- Closes the back of a robot's head and comes off to reach the screws inside.
- Datum: head's centre; y to the back, z up.
- Continues the front hood's egg shape: half width 145, half depth 120, 99 up and 101 down. The front hood ends at y = 56.
- The front hood has four M3 threads in that plane, at x = ±101, z = ±66.
- The neck's ball, radius 68.5, is centred on the nod axis at y = 0, z = -80, and runs down into a column of radius 64. The head nods 20 degrees down and 10 up, with 3 of overtravel, and mustn't touch either.
- Load: a 100 N push from behind. The neck carries it, so light is good.
- 10 a year, painted.

A double-curved shell at ten a year is a job for sintered PA12, filled and painted. A wall of 2.5 mm keeps it light, and the egg's curvature stiffens it.

The hood is 64 mm deep. Inside, four pillars run out into the wall, so a push from behind goes straight to the front hood. Each has a 4 mm seat for its screw, sunk in a 7 mm well that is open to the back. The screws sit at z = ±62, not at the ±66 of the front hood's threads. At ±66 the upper two wells would break out through the side: at the seat the skin passes 2.2 mm from the screw's axis there, and an M3 button head needs 2.85, so the head would stick out. At ±62 the skin passes 5.5 mm from the axis, and over 1 mm of wall is left beside the upper heads' wells. I ask the front hood's designer to move its four threads, with their pillars, to z = ±62 too; until then the two hoods can't be screwed together. The screw holes are 4 mm for M3, so the two halves can be lined up before tightening.

At the bottom I cut a throat of 70 mm radius about the neck's upright axis. No point of that edge is nearer than 70 mm to the ball's centre, so at least 1.5 mm stays free of the ball at any nod. With the head tipped back to the end of its overtravel, the edge still clears the column by about 1 mm.

CAD program (build123d, mm):

```python
"""Rear hood."""

import functools
import math
from build123d import *

HEAD_Z, HEAD_WALL = 965, 2.5
HOOD = (145, 120, 99, 101, 2.4, 3.1)
HOOD_SPLIT_Y, HOOD_SCREW_X, HOOD_SCREW_Z = 56, 101, 62  # so low that the upper screws' heads stay inside the skin; the front hood's threads must match
THROAT_D, THROAT_TOP = 140, -84  # opening round the collar
CHIN_R = 78
CHIN_HALF = 63
CHIN_GAP = 3
NOD_Z = 885
Y = Vector(0, 1, 0)
Z = Vector(0, 0, 1)
CUT, KEEP = Mode.SUBTRACT, Mode.INTERSECT
SIGNS = (1, -1)


def at(origin, z=Z, x=None):
    """The place whose z axis, and x axis if given, point so."""
    return Plane(origin=tuple(origin), z_dir=z, x_dir=x).location


def polar(radius, angle):
    return radius * math.cos(math.radians(angle)), radius * math.sin(math.radians(angle))


def corners(x, y):
    return [(sx * x, sy * y) for sx in SIGNS for sy in SIGNS]


def block(x0, x1, y0, y1, z0, z1, mode=Mode.ADD):
    with Locations(((x0 + x1) / 2, (y0 + y1) / 2, (z0 + z1) / 2)):
        Box(abs(x1 - x0), abs(y1 - y0), abs(z1 - z0), mode=mode)


def bosses(d, length, places, mode=Mode.ADD):
    """Cylinders that reach from each place along its -z."""
    with Locations(*places):
        Cylinder(d / 2, length, align=(Align.CENTER, Align.CENTER, Align.MAX), mode=mode)


def holes(d, depth, places):
    bosses(d, depth, places, CUT)


def capsule(start, start_r, end, end_r):
    """Two circles and the tangents between them."""
    a, b = Vector(*start), Vector(*end)
    heading, spread = math.degrees(math.atan2(b.Y - a.Y, b.X - a.X)), math.degrees(math.acos((start_r - end_r) / (b - a).length))
    on = lambda centre, r, turn: centre + Vector(*polar(r, heading + turn))
    with BuildSketch() as outline:
        with BuildLine():
            ThreePointArc(on(a, start_r, spread), on(a, start_r, 180), on(a, start_r, -spread))
            Line(on(a, start_r, -spread), on(b, end_r, -spread))
            ThreePointArc(on(b, end_r, -spread), on(b, end_r, 0), on(b, end_r, spread))
            Line(on(b, end_r, spread), on(a, start_r, spread))
        make_face()
    return outline.sketch


def full_round(turn, power):
    """A point of the unit superellipse."""
    c, s = math.cos(turn), math.sin(turn)
    r = (abs(c) ** power + abs(s) ** power) ** (-1 / power)
    return r * c, r * s


def ovoid_row(shape, x, less):
    """Half depth, rise and drop of an ovoid at x."""
    wide, deep, rise, drop, above, below = shape
    left = lambda power: (1 - (abs(x) / (wide - less)) ** power) ** (1 / power)
    return (deep - less) * left((above + below) / 2), (rise - less) * left(above), (drop - less) * left(below)


@functools.cache
def ovoid(shape, less=0.0):
    """Lofted from ear to ear, and smaller all round by less."""
    sections = []
    for k in range(-10, 11):
        x = (shape[0] - less) * full_round(math.radians(90 - 7.6 * k), 2.7)[0]
        deep, rise, drop = ovoid_row(shape, x, less)
        points = []
        for step in range(24):
            across, up = full_round(math.pi * step / 12, shape[4] if step < 12 else shape[5])
            points.append((x, deep * across, up * (rise if step < 12 else drop)))
        sections.append(Wire([Edge.make_spline(points, periodic=True, parameters=list(range(25)))]))
    return Solid.make_loft(sections)


def chin_ball(grow, centre):
    """The front half of a ball about the nod axis, with flat sides."""
    with BuildPart() as part:
        with Locations((0, 0, centre)):
            Sphere(CHIN_R + grow, rotation=(0, 90, 0))
            Box(2 * (CHIN_HALF + grow), 2 * CHIN_R, 3 * CHIN_R, align=(Align.CENTER, Align.MAX, Align.CENTER), mode=KEEP)
    return part.part


def cut_throat():
    with BuildPart() as throat:
        add(chin_ball(CHIN_GAP, NOD_Z - HEAD_Z))
        block(-100, 100, -100, 100, THROAT_TOP, -130, KEEP)
        bosses(THROAT_D, 46, [at((0, 0, THROAT_TOP))])
    add(throat.part, mode=CUT)


HOOD_SCREWS = [at((x, HOOD_SPLIT_Y, z), Y) for x, z in corners(HOOD_SCREW_X, HOOD_SCREW_Z)]

with BuildPart() as room:
    add(ovoid(HOOD, HEAD_WALL))
    with BuildSketch(Plane.XZ.offset(-HOOD_SPLIT_Y + 1)):
        for x, z in corners(HOOD_SCREW_X, HOOD_SCREW_Z):
            add(capsule((x, z), 6, (1.2 * x, 1.3 * z), 9))
    extrude(amount=-40, mode=CUT)
with BuildPart() as part:
    add(ovoid(HOOD))
    block(-160, 160, HOOD_SPLIT_Y, 140, -120, 120, KEEP)
    add(room.part, mode=CUT)
    cut_throat()
    holes(4, 5, [screw * Pos(0, 0, 5) for screw in HOOD_SCREWS])
    holes(7, 50, [screw * Pos(0, 0, 54) for screw in HOOD_SCREWS])

result = part.part
```
